We need the neck that leads from a lantern's filler opening into its tank. It crosses an air space, and no fuel may get into that space.

The datum is a point on the neck's axis, 55 mm above the table; the axis leans 15 degrees from vertical. The tank's 0.6 mm outer skin crosses the axis at the datum, 13 degrees off square, and rises to 3.5 mm under the cap's rear edge. A 0.3 mm inner skin crosses nearly square, its top face 6.6 mm below. Both have 25.2 mm holes.

A threaded liner hangs in the neck. Its 0.3 mm flange, 25 mm across, lies on top; its wall needs a 20.4 mm passage and has a 19 mm bore. The cap is 32 mm across, with its underside 1 mm above the flange.

Overfilled fuel must run over the lip before it reaches a vent whose lower mouth is 59.5 mm above the table. Kerosene inside, rain outside; 200,000 a year.

Two soldered skins and a seat for the liner call for a plain round cup. I draw it from 0.3 mm DC01 steel, tin it for soldering and paint it black outside. It is 25 mm across, which leaves about 0.1 mm a side in both holes for solder.

The top face stands 6.7 mm above the datum. With the liner's flange, fuel spills at 55 + 7 cos 15° − 9.5 sin 15° = 59.3 mm, only 0.2 mm below the vent, so the neck must not be soldered in any higher. A neck 1 mm taller would flood the vent first. At this height the cap still clears the high side of the outer skin by about 4 mm, so fingers can grip it.

The top is pierced to 20.6 mm, which lets the liner's wall through and leaves a ledge 2.2 mm wide under its flange. The lower end reaches 9 mm below the datum, about 2 mm past the inner skin, which gives the solder a wall to climb.

CAD program (CadQuery, mm):

```python
"""Filler neck."""

import cadquery as cq

sheet = 0.3
neck_r, neck_h = 12.5, 7
thread_r = 9.5
thread_depth = 0.8
bend_r = 0.6  # outside of the bend
neck_bottom = -9  # the tank is full at its lower edge

hole_r = thread_r + thread_depth
top = neck_h - sheet

result = (
    cq.Workplane("XZ")
    .moveTo(hole_r, top)
    .lineTo(neck_r - bend_r, top)
    .tangentArcPoint((neck_r, top - bend_r), relative=False)
    .lineTo(neck_r, neck_bottom)
    .lineTo(neck_r - sheet, neck_bottom)
    .lineTo(neck_r - sheet, top - bend_r)
    .tangentArcPoint((neck_r - bend_r, top - sheet), relative=False)
    .lineTo(hole_r, top - sheet)
    .close()
    .revolve(360, (0, 0), (0, 1))
)
```
